- Cuts grass at the rim of a spinning disc on a robotic mower. Three hang on each disc, and each swings freely and folds back when it hits something hard.
- Datum: the disc's axis.
- Pivot: a shoulder 5.8 mm across and 1.2 mm long, at a radius of 63 mm, between the disc's flat underside and a screw head 8.8 mm across.
- The disc's radius is 72 mm. The blade's tip must reach a radius of at least 80 mm, and at most 95 mm.
- Speed: 2,900 rpm.
- Grass, sand, the odd stone, always damp.
- The owner renews the cutting edge with a hexagon key, several times a season.
- 90,000 a year, besides spares.

A swinging blade should be light, so that it folds back instead of breaking something. This one is 35 x 18 x 0.6 mm and weighs about 2.3 g. At 2,900 rpm it pulls on its pivot with 0.0023 x 0.072 x 304² = 15 N, enough to hold it straight out in grass.

Two 6 mm holes lie 9 mm either side of the middle. Hung by one, the blade reaches a radius of 90 mm, 18 mm beyond the disc. When the edge is dull, the owner hangs the blade by the other hole, and the second long edge leads.

Both edges are ground with a 2 mm bevel, about 17 degrees. On the 1.2 mm shoulder the blade has 0.6 mm of free height, so a little dirt doesn't stop it from swinging.

Stainless 420 can be hardened and resists damp grass. The blank is pierced and cut from strip while soft, then hardened and ground.

The model, in CadQuery:

```python
"""Blade. Razor blade with two holes and two ground edges.

The origin is the middle of its lower face; hung by the hole at x = -9, it has the disc's axis at x = -72.
"""

import cadquery as cq

BLADE = (35, 18, 0.6)
BLADE_HOLES = 9
BLADE_HOLE = 6
BLADE_BEVEL = 2
BLADE_CORNER = 1
ALONG = "YZ"  # sketches in y and z; their height runs along +x

length, width, thick = BLADE

ground = (
    cq.Workplane(ALONG)
    .polyline([(-width / 2, 0), (width / 2, 0), (width / 2 - BLADE_BEVEL, thick), (BLADE_BEVEL - width / 2, thick)])
    .close()
    .extrude(length, both=True)
)

blade = (
    cq.Workplane("XY")
    .box(length, width, thick, centered=(True, True, False))
    .edges("|Z")
    .fillet(BLADE_CORNER)
    .faces(">Z")
    .workplane(origin=(0, 0, thick))
    .pushPoints([(-BLADE_HOLES, 0), (BLADE_HOLES, 0)])
    .hole(BLADE_HOLE)
    .intersect(ground)
)

result = blade
```
